- Turns guide balls round at each end of a steel carriage and spreads grease. The same part must fit both ends; 2,400 a year.
- Datum: carriage end face x = 0, outwards +x; screw axis y = z = 0. Carriage top at z 10, sides at y ±21.
- Balls: 3.175 mm, from the rail's arched track at y ±21.15 to a return bore at y ±14.65, both at z -5.4. A separate half-round guide, 4.4 mm across and 5.8 mm tall, forms the inside of each turn.
- Carriage: M3 threads at y ±17, z 3; 2.5 mm locating holes at y ±11, z 0.
- Screw: 12 mm, turning.
- Grease nipple or plug: M3 at y -10, z 6. It feeds both turns and the screw.
- Outside: a rubber seal 1.2 mm thick with a steel plate, under the M3 screws. Stopper barbs, 3.8 mm across, enter 5 mm at y ±11, z 0.
- A 0.6 mm wire hooks in on each side, level with the balls.
- Top seals: a rubber strip on each side slides lengthwise into a 60 degree dovetail that runs through carriage and caps, centred at z 3, 6 mm wide at the root and 1.2 mm deep.

The curved ball turns and the grease grooves would be slow to machine, and 2,400 a year repay a mould. Acetal slides well against steel balls. The cap is 8 mm thick with 0.5 degrees of draft, and core-outs from the outer face even the walls.

Each turn is half a ring of 3.25 mm radius and 3.5 mm bore, open towards the carriage so that the core can pull out. A tongue of 1.45 mm radius reaches into the rail's arch, about 0.15 mm clear, and scoops the balls out.

A groove 0.8 mm deep carries grease to the far turn. Those to the screw and the near turn are only 0.3 mm deep, or the short ways would take most of it.

Two pegs of 2.34 mm locate the cap. Bosses 1.2 mm high pass through the rubber, so the screws clamp plastic against plate and the seal is not crushed. Slots and pockets take the wire's legs and hooks.

The model, in FreeCAD:

```python
"""End cap. x = 0 is the face on the block."""

import FreeCAD as App
import Part
from FreeCAD import Vector
from math import copysign, cos, radians, sin, sqrt, tan

M3_CLEAR = 3.4
EDGE = 0.5
TRACK_Y, TRACK_Z = 21.15, -5.4
TURN_R, RETURN_D = 3.25, 3.5
TURN_Y = TRACK_Y - TURN_R
BLOCK_W = 42
BLOCK_BOTTOM = -11
BLOCK_CORNER = 1.5
KEY_Z, KEY_W, KEY_H = 3, 6, 1.2  # 60 degree dovetail for the top seal
CAP_HOLES = [(-17, 3), (17, 3)]
CAP_T, CAP_TOP, CAP_BORE, DRAFT = 8, 9, 13, 0.5
SEAT_R, SEAT_H, TONGUE_R, TONGUE_FROM, TONGUE_TO = 2.3, 6, 1.45, 2.2, 6.4
PEG_D, PEG_L, PEG_PLAY, BOSS_D = 2.5, 2, 0.16, 5.2
GROOVE_W, GROOVE_H, THROTTLE_H = 1, 0.8, 0.3
CORES = [  # places, length, width, slant and depth of the cap's core-outs
    ([(-8.3, -6.4), (8.3, -6.4)], 7.4, 4, 45, 6), ([(-16.8, -1), (16.8, -1)], 5.4, 1.8, 0, 4.5),
    ([(-15.8, -8.9), (15.8, -8.9)], 6.4, 1.6, 0, 4.5), ([(-15.4, 6.8), (15.4, 6.8)], 4.6, 1.8, 0, 6), ([(8.9, 5.7)], 6.2, 3.4, 0, 6), ([(-5.9, 6.7)], 2.6, 1.6, 0, 6)]
WIPER_T = 1.2
STOPS = [(-11, 0), (11, 0)]
BARB_D = 3.8
BARB_L = 2
PULL_L = 3
NIPPLE = (-10, 6)
WIRE_D, WIRE_Y, WIRE_R, WIRE_LEG, WIRE_HOOK, WIRE_SLOT = 0.6, 23.15, 1.2, 9.5, 2.5, 0.7
X = Vector(1, 0, 0)


def both_sides(half):
    return half + [(-y, z) for y, z in reversed(half)]


def polygon(points):
    return Part.makePolygon(points + points[:1])


def inset(points, distance):
    """Corners of a polygon across the axis, counterclockwise seen from +x, with its sides moved inwards."""
    moved = []
    for before, point, after in zip(points[-1:] + points[:-1], points, points[1:] + points[:1]):
        u, v = (point - before).normalize(), (after - point).normalize()
        moved.append(point + X.cross(u + v) * (distance / (1 + u.dot(v))))
    return moved


def cone(x, place, d, length, draft):
    """Round pin along +x that narrows by the draft angle."""
    return Part.makeCone(d / 2, d / 2 - length * tan(radians(draft)), length, Vector(x, *place), X)


def slot(start, end, width):
    """Outline of a slot across the axis, from centre to centre of its round ends."""
    along = (end - start).normalize() * (width / 2)
    side = X.cross(along)
    return Part.Wire([
        Part.LineSegment(start - side, end - side).toShape(),
        Part.Arc(end - side, end + along, end + side).toShape(),
        Part.LineSegment(end + side, start + side).toShape(),
        Part.Arc(start + side, start - along, start - side).toShape()])


def drill(place, d, depth):
    return Part.makeCylinder(d / 2, depth, Vector(CAP_T - depth, *place), X)


def dovetail():
    """Seat of the top seal in the +y side of block and caps."""
    side, root, mouth = BLOCK_W / 2, KEY_W / 2, KEY_W / 2 - KEY_H / sqrt(3)
    return [(side, KEY_Z - mouth), (side - KEY_H, KEY_Z - root), (side - KEY_H, KEY_Z + root), (side, KEY_Z + mouth)]


def block_outline(top):
    side = BLOCK_W / 2
    return both_sides([(side - BLOCK_CORNER, BLOCK_BOTTOM), (side, BLOCK_BOTTOM + BLOCK_CORNER), *dovetail(), (side, top - EDGE), (side - EDGE, top)])


def turn_pocket():
    """Room in the cap for one ball turn and its return guide, about the turn's axis."""
    r = RETURN_D / 2
    gate = (SEAT_H + 1.2) / 2  # clears the guide's gate mark
    half = [(TURN_R, r), (SEAT_R, r), (SEAT_R, SEAT_H / 2), (1.3, SEAT_H / 2), (1.3, gate), (0, gate)]
    points = half + [(y, -z) for y, z in reversed(half)]
    steps = Part.makePolygon([Vector(0, y, z) for y, z in points])
    arc = Part.Arc(Vector(0, TURN_R, -r), Vector(0, TURN_R + r, 0), Vector(0, TURN_R, r))
    profile = Part.Face(Part.Wire([arc.toShape()] + steps.Edges))
    return profile.revolve(Vector(0, 0, 0), Vector(0, 0, -1), 180)


def grease_grooves():
    # a deep groove feeds the far ball turn; shallow ones throttle the short ways to the screw and the near turn
    side, low = -13.7, -8.7
    fork = (side, -1.5)
    trunk = [NIPPLE, (side, 3.5), fork, (-6, low), (10, low), (TURN_Y - TURN_R, TRACK_Z)]
    grooves = []
    for path, depth in ((trunk, GROOVE_H), ([NIPPLE, (-5, 3)], THROTTLE_H), ([fork, (side, TRACK_Z)], THROTTLE_H)):
        for start, end in zip(path, path[1:]):
            outline = slot(Vector(0, *start), Vector(0, *end), GROOVE_W)
            grooves.append(Part.Face(outline).extrude(X * depth))
    return grooves[0].multiFuse(grooves[1:]).removeSplitter()


def wire_seat():
    """Slot for the retaining wire's leg, and the pocket in which its hook catches, in the cap's +y side."""
    floor, bottom, ease = CAP_T - WIRE_D, CAP_T - WIRE_D - WIRE_HOOK, WIRE_R / 2
    inner, outer = WIRE_Y - WIRE_LEG - WIRE_SLOT / 2, WIRE_Y - WIRE_LEG + WIRE_SLOT / 2
    return [(CAP_T, WIRE_Y), (floor, WIRE_Y), (floor, outer + ease), (floor - ease, outer), (bottom, outer), (bottom, inner), (CAP_T, inner)]


outline = [Vector(0, y, z) for y, z in block_outline(CAP_TOP)]
end_outline = [point + X * CAP_T for point in inset(outline, CAP_T * tan(radians(DRAFT)))]
cap = Part.makeLoft([polygon(outline), polygon(end_outline)], True, True)
cap = cap.cut(cone(0, (0, 0), CAP_BORE, CAP_T, -DRAFT))

for way in (-1, 1):
    # tongues that scoop the balls out of the rail
    cap = cap.fuse(cone(TONGUE_FROM, (way * TRACK_Y, TRACK_Z), 2 * TONGUE_R, TONGUE_TO - TONGUE_FROM, DRAFT))
cap = cap.removeSplitter()
for way in (-1, 1):
    cap = cap.cut(turn_pocket().translated(Vector(0, way * TURN_Y, TRACK_Z)))
cap = cap.cut(grease_grooves())

for places, length, width, slant, depth in CORES:
    for y, z in places:
        angle = radians(copysign(slant, y))
        centre = Vector(CAP_T, y, z)
        reach = Vector(0, cos(angle), sin(angle)) * ((length - width) / 2)
        mouth = slot(centre - reach, centre + reach, width)
        floor = slot(centre - reach, centre + reach, width - 2 * depth * tan(radians(2 * DRAFT)))
        cap = cap.cut(Part.makeLoft([mouth, floor.translated(X * -depth)], True, True))

for place in STOPS:
    cap = cap.fuse(Part.makeCylinder((PEG_D - PEG_PLAY) / 2, PEG_L, Vector(-PEG_L, *place), X))
for place in CAP_HOLES:
    # bosses carry the screws' clamp through the end seal's rubber
    cap = cap.fuse(cone(CAP_T, place, BOSS_D, WIPER_T, 2 * DRAFT))
for place in CAP_HOLES:
    cap = cap.cut(cone(0, place, M3_CLEAR, CAP_T + WIPER_T, -DRAFT))

for place in STOPS:
    cap = cap.cut(drill(place, BARB_D + 0.2, BARB_L + PULL_L + EDGE))
cap = cap.cut(drill(NIPPLE, 3, CAP_T))

for way in (-1, 1):
    seat = polygon([Vector(x, way * y, TRACK_Z - WIRE_SLOT / 2) for x, y in wire_seat()])
    cap = cap.cut(Part.Face(seat).extrude(Vector(0, 0, WIRE_SLOT)))

result = cap.removeSplitter()
Part.show(result)
```
